- Plain bearing for a pool robot's wheel, one pressed into each end of the hub.
- Hub: ABS, 32 mm long, 22 mm outside. Its bore is 16.34 mm at each end and narrows to 16.0 mm at 16 mm depth.
- Axle: a fixed 12 mm steel journal. A steel collar and a washer face the two ends of the hub, 35.6 mm apart, and must not rub on the hub itself.
- Load: up to 200 N on one wheel, 22 mm from the wheel's inner face; the hub starts 2 mm from that face.
- 24 rpm, under water with some sand, no grease.
- 240,000 a year.

Running wet and without grease on steel, the bush wants a plastic that slides well and doesn't swell. Acetal does both; nylon would take up water and close on the journal.

Each bush is 14 mm long, so two nearly fill the hub. Their bores are narrowest beside the flanges, so the axle bears there first, at two places 34.2 mm apart, and the outer bush takes 200 x 21.1 / 34.2 = 123 N. Once 0.03 mm has worn off, about 3 mm of its length carry this: 123 / (12 x 3) = 3.4 MPa. At 0.015 m/s that makes 0.05 MPa m/s, about half of what dry acetal stands, and it falls as the bush beds in further.

The outside tapers from 16.4 to 16.1 mm, close to the hub's own taper, so it grips along its length and not just at the mouth. The bore is 12.2 mm at the flange and opens to 12.5 mm at the inner end, which leaves room for some squeeze from the press fit and for fine sand.

A flange 1.5 mm thick takes the side load. Two flanges and the hub make 35 mm, so the wheel has 0.6 mm of end play. The mould parts at the flange.

CAD program (CadQuery, mm):

```python
"""Wheel bush. Flanged; z = 0 is the face that bears on the hub"""

import cadquery as cq

HUB_BORE = 16
BUSH_L = 14
BUSH_FLANGE = 1.5
AXLE_D = 12

bore, r = AXLE_D / 2 + 0.1, HUB_BORE / 2 + 0.2
bush = (
    cq.Workplane("XZ")
    .polyline([
        (bore + 0.15, -BUSH_L),
        (r - 0.6, -BUSH_L),
        (r - 0.15, -BUSH_L + 0.8),
        (r, 0),
        (r + 2.3, 0),
        (r + 2.3, BUSH_FLANGE),
        (bore + 0.4, BUSH_FLANGE),
        (bore, BUSH_FLANGE - 0.4),
    ])
    .close()
    .revolve(360, (0, 0), (0, 1))
)

result = bush
```
